At the outer end of a fast robot arm, this part joins a carbon tube to two ball studs that carry the forearms. Every gram is swung three times a second. Datum: the tube's axis and its end face.

- Tube: Ø50, with two facing Ø5 holes, 25 from its end. It is cured in a jig that sets the length.
- Ball centres: 11 beyond the tube's end, 32 below its axis, 44 to each side.
- Studs: M8 thread 12 long, collar Ø13, ball centre 21 from the collar's face; they point outward.
- The forearms' sockets begin 41 to each side.
- A zeroing gauge touches the part from below, 43.5 under the axis.
- A 1.5 mm cap closes the outer end.
- Load: up to 600 N at each ball, in either direction.
- 450 a year.

Light, and strong enough for an M8 thread that is loaded to and fro: that means 7075. The sleeve is turned, and the lug for the studs is milled under it.

The Ø60 sleeve takes 45 of the tube in a Ø50.2 bore, which leaves 0.1 for glue. If one ball carries 600 N alone, it twists the joint with 26 Nm, only 0.15 MPa in the bond. The bore narrows to Ø44 1 mm past the tube's end, so the tube never touches bottom and the jig alone sets the length. Glue goes in through six Ø4 ports. Two of them face the tube's holes and take roll pins, should the bond fail.

The lug is 46 wide, which puts the studs' collars at 23 to each side and the balls at 44. Its threads are 14 deep and do not meet. Toward the tube it runs out at 45°, which saves weight. A round boss under it is the gauge's stop. The end is recessed 1.5, so the cap lies flush.

The model, in build123d:

```python
"""Elbow. Z runs outward along the tube's axis from the sleeve's open end, so the tube's end face lies at z = 45; x points down.

ARM_L, TUBE_END and ELBOW_START count from the arm's shoulder axis; TUBE_END is the step in the bore, 1 past the tube's end face.
"""

import functools
import math
from build123d import *

def tan(angle):
    return math.tan(math.radians(angle))


ARM_L = 308
ARM_DROP = 32
PITCH = {3: 0.5, 4: 0.7, 5: 0.8, 6: 1, 8: 1.25, 12: 1.75}
TAP_DRILL = {3: 2.5, 4: 3.3, 5: 4.2, 6: 5, 8: 6.8, 12: 10.2}
LEAD = 0.3
DRILL_POINT = 140
SLEEVE_D = 60
SLEEVE_EDGE = 1.5
GROOVE_W, GROOVE_DEEP, PORT_D, PORT_ANGLES = 1.5, 0.7, 4, range(0, 360, 60)  # the glue goes in through the ports
TUBE_D = 50
TUBE_END = 298
TUBE_SEAT_D = 50.2
SEAT_LEAD = 0.8
ELBOW_START, ELBOW_L, ELBOW_GROOVES, ELBOW_PORT_Z, ELBOW_RAMP_Z, ELBOW_EDGE = 252, 63, (12.5, 26), 20, 36, 0.7
ELBOW_BORE = 44
LUG_Y, LUG_TIP, LUG_WAIST_R, LUG_CORNER_R = 23, 40, 10, 2  # the lug: half its width, where the studs seat; its reach under the axis; its radii
CAP_D, CAP_T, CAP_Y, CAP_TIP, CAP_CORNER_R, CAP_PLAY, ZERO_PAD_X, ZERO_PAD_R = 56.5, 1.5, 20, 36.5, 2.5, 0.2, 38, 5.5
ZERO_PAD_BLEND = 8.5
STUD_M = 8
STUD_TAP_DEEP = 14


def section(points):
    """Half section of a round piece about Z: (radius, z), or (radius, z, arc radius) at the end of an arc."""
    with BuildSketch(Plane.XZ) as sketch:
        with BuildLine():
            for a, b in zip(points, [*points[1:], points[0]]):
                if len(b) == 3:
                    RadiusArc(a[:2], b[:2], -b[2])
                elif math.dist(a[:2], b) > 1e-6:
                    Line(a[:2], b)
        make_face()
    return sketch.sketch


def stepped(steps, bore=0):
    return section([(bore / 2, steps[0][1]), *[(d / 2, z) for d, *ends in steps for z in ends], (bore / 2, steps[-1][2])])


@functools.cache
def hole_shape(*points):
    with BuildPart() as shape:
        revolve(section([(0, 1), (points[0][0], 1), *points]), Axis.Z)
    return shape.part


def drill_end(d, depth, point=DRILL_POINT):
    return (d / 2, -depth), (0, -depth - d / 2 / tan(point / 2))


def drilled(d, depth, point=DRILL_POINT):
    return hole_shape((d / 2, 0), *drill_end(d, depth, point))


def tapped(m, depth):
    return hole_shape((m / 2 + LEAD, 0), (m / 2, -LEAD), (m / 2, -depth), (TAP_DRILL[m] / 2, -depth), *drill_end(TAP_DRILL[m], depth + 3 * PITCH[m]))


def at(origin, z=(0, 0, 1), x=None):
    """A place whose z axis points along z."""
    return Location(Plane(origin, x_dir=x or ((0, 0, 1) if abs(z[2]) < 0.5 else (1, 0, 0)), z_dir=z))


ELBOW_PORTS = [Rot(0, 0, angle) * at((0, SLEEVE_D / 2, ELBOW_PORT_Z), (0, 1, 0)) for angle in PORT_ANGLES]
ELBOW_STUDS = [at((ARM_DROP, side * LUG_Y, ARM_L - ELBOW_START), (0, side, 0)) for side in (-1, 1)]
PORT_DEEP = (SLEEVE_D - TUBE_D) / 2 + 1


def keyhole(d, half_width, tip, corner_r):
    """The elbow seen from its end: the sleeve, and the lug under it."""
    with BuildSketch() as sketch:
        Circle(d / 2)
        Rectangle(tip, 2 * half_width, align=(Align.MIN, Align.CENTER))
        fillet(sketch.vertices().filter_by(lambda v: abs(abs(v.Y) - half_width) < 1e-3 and v.X < tip - 1), LUG_WAIST_R)
        fillet(sketch.vertices().group_by(Axis.X)[-1], corner_r)
    return sketch.sketch


def elbow_outline():
    with BuildSketch() as sketch:
        add(keyhole(SLEEVE_D, LUG_Y, LUG_TIP, LUG_CORNER_R))
        with Locations((ZERO_PAD_X, 0)):
            Circle(ZERO_PAD_R)  # the zeroing boss
        fillet(sketch.vertices().filter_by(lambda v: abs(v.X - LUG_TIP) < 1e-3 and abs(v.Y) < ZERO_PAD_R), ZERO_PAD_BLEND)
    return sketch.sketch


def cap_outline(play=0.0):
    with BuildSketch() as sketch:
        add(keyhole(CAP_D + 2 * play, CAP_Y + play, CAP_TIP + play, CAP_CORNER_R + play))
        with Locations((ZERO_PAD_X, 0)):
            Circle(ZERO_PAD_R - play, mode=Mode.SUBTRACT)  # the zeroing gauge touches the elbow here
        fillet(sketch.vertices().filter_by(lambda v: v.X > CAP_TIP - 1 and abs(v.Y) < ZERO_PAD_R + 1), CAP_CORNER_R + play)
    return sketch.sketch


ELBOW_SWING = math.hypot(LUG_TIP, LUG_Y) + 1
ELBOW_OUTSIDE = [(SLEEVE_D / 2 - SLEEVE_EDGE, 0), (SLEEVE_D / 2, SLEEVE_EDGE), (SLEEVE_D / 2, ELBOW_RAMP_Z), (ELBOW_SWING, ELBOW_RAMP_Z + ELBOW_SWING - SLEEVE_D / 2), (ELBOW_SWING, ELBOW_L)]
ELBOW_INSIDE = [(TUBE_SEAT_D / 2 + SEAT_LEAD, 0), (TUBE_SEAT_D / 2, SEAT_LEAD), (TUBE_SEAT_D / 2, TUBE_END - ELBOW_START), (ELBOW_BORE / 2, TUBE_END - ELBOW_START), (ELBOW_BORE / 2, ELBOW_L)]

with BuildPart() as elbow:
    extrude(elbow_outline(), amount=ELBOW_L)
    chamfer(elbow.faces().sort_by(Axis.Z)[-1].edges(), ELBOW_EDGE)
    revolve(section(ELBOW_OUTSIDE + ELBOW_INSIDE[::-1]), Axis.Z, mode=Mode.INTERSECT)
    for z in ELBOW_GROOVES:
        revolve(stepped([(SLEEVE_D + 2, z - GROOVE_W / 2, z + GROOVE_W / 2)], SLEEVE_D - 2 * GROOVE_DEEP), Axis.Z, mode=Mode.SUBTRACT)
    extrude(Pos(0, 0, ELBOW_L) * cap_outline(CAP_PLAY), amount=-CAP_T, mode=Mode.SUBTRACT)
    with Locations(*ELBOW_STUDS):
        add(tapped(STUD_M, STUD_TAP_DEEP), mode=Mode.SUBTRACT)
    with Locations(*ELBOW_PORTS):
        add(drilled(PORT_D, PORT_DEEP), mode=Mode.SUBTRACT)

result = elbow.part
```
